Car drivers have to notice our delivery robot when only the top of its mast shows between parked cars. Design the bright marker for that mast. It should show at least 200 cm² to the front and still something from the side.

The mast is an 8 mm glass-fibre rod, upright, with an aluminium ferrule at its tip: 10 mm outside, 52 long, flush with the rod's end. The marker is bonded on from above and may cover the upper 40 mm. Its foot is then 1,118 mm above the pavement, and nothing limits it upward except wind: reckon with 20 m/s, and remember that the mast is held some 440 mm lower down.

It lives in full sun, rain and frost and gets knocked by branches. 300 a year.

Colour is the whole job, so it is moulded in red ASA, which keeps its colour in the sun and has no paint to chip.

Two vanes, together 166 mm wide and 184 high, show about 250 cm² to the front. Each sweeps back by 15°, so a strip some 22 mm deep also shows from the side, and the fold down the middle stiffens a wall of only 2.3 mm. At 20 m/s the wind pushes with about 7 N, roughly 4 N·m where the mast is held: 80 MPa in an 8 mm rod, which glass fibre bears easily.

The foot has a sleeve, closed at the top, with a socket 40 mm deep. It tapers from 10.8 mm at its mouth to 10.06 at its end. The taper lets the core out of the mould, centres the ferrule at the top and leaves room for adhesive below. All corners of the vanes are rounded, by 8 mm or more.

The model, in build123d:

```python
"""Flag."""

import math
from build123d import *

FLAG_H = 184
FLAG_W = 86
FLAG_SWEEP = 15
FLAG_SLEEVE = 40
FERRULE_D = 10
BASE = (Align.CENTER, Align.CENTER, Align.MIN)
FRONT = Plane.XZ  # sketches in (x, z); its normal is -y


def tan(degrees):
    return math.tan(math.radians(degrees))


def polar(r, degrees):
    return r * math.cos(math.radians(degrees)), r * math.sin(math.radians(degrees))


def outline(points, plane=Plane.XY, r=0):
    """A closed outline; a third number, or r, rounds a corner, and a negative one chamfers it."""
    with BuildSketch() as sketch:
        with BuildLine():
            Polyline(*[p[:2] for p in points], close=True)
        make_face()
        for p in points:
            if radius := p[2] if len(p) > 2 else r:
                (fillet if radius > 0 else chamfer)(sketch.vertices().sort_by_distance(p[:2])[0], abs(radius))
    face = sketch.face()
    return plane * (face if face.normal_at().Z > 0 else -face)


def hull(circles, plane=Plane.XY):
    """The outline stretched round circles (x, y, radius), listed counter-clockwise; radius 0 is a corner."""
    pairs = list(zip(circles, circles[1:] + circles[:1]))
    normals = [math.degrees(math.atan2(b[1] - a[1], b[0] - a[0]) - math.acos((a[2] - b[2]) / math.dist(a[:2], b[:2]))) for a, b in pairs]
    with BuildSketch() as sketch:
        with BuildLine():
            for k, (a, b) in enumerate(pairs):
                if a[2]:
                    CenterArc(a[:2], a[2], normals[k - 1], (normals[k] - normals[k - 1]) % 360)
                Line(*[Vector(c[:2]) + Vector(polar(c[2], normals[k])) for c in (a, b)])
        make_face()
    face = sketch.face()
    return plane * (face if face.normal_at().Z > 0 else -face)


def level(z):
    return Plane.XY.offset(z)


def both_sides(half):
    return half + [(-p[0], *p[1:]) for p in reversed(half)]


def flag_body(inset):
    """All that lies behind the flag's two vanes, which sweep back from the mast."""
    y = inset - 7.6
    with BuildPart() as body:
        extrude(outline([(0, y), (150, y + 150 * tan(FLAG_SWEEP)), (150, 80), (-150, 80), (-150, y + 150 * tan(FLAG_SWEEP))], level(-50)), FLAG_H + 100)
    return body.part


def flag_socket():
    with BuildPart() as room:
        Cone(FERRULE_D / 2 + 0.4, FERRULE_D / 2 + 0.03, FLAG_SLEEVE, align=BASE)
    return room.part


half = [(18, 0, 8), (FLAG_W - 3, 62, 14), (FLAG_W - 3, FLAG_H + 3, 8)]
with BuildPart() as flag:
    add(flag_body(0))
    add(flag_body(2.4), mode=Mode.SUBTRACT)
    extrude(outline(half + [(0, FLAG_H - 22, 8)] + both_sides(half)[3:], FRONT), 60, both=True, mode=Mode.INTERSECT)
    sleeve = extrude(hull([(0, 0, FERRULE_D / 2 + 2), (-7.8, -10, 0), (7.8, -10, 0)]), FLAG_SLEEVE + 2, mode=Mode.PRIVATE)
    add(sleeve & flag_body(1))
    add(flag_socket(), mode=Mode.SUBTRACT)

result = flag.part
```
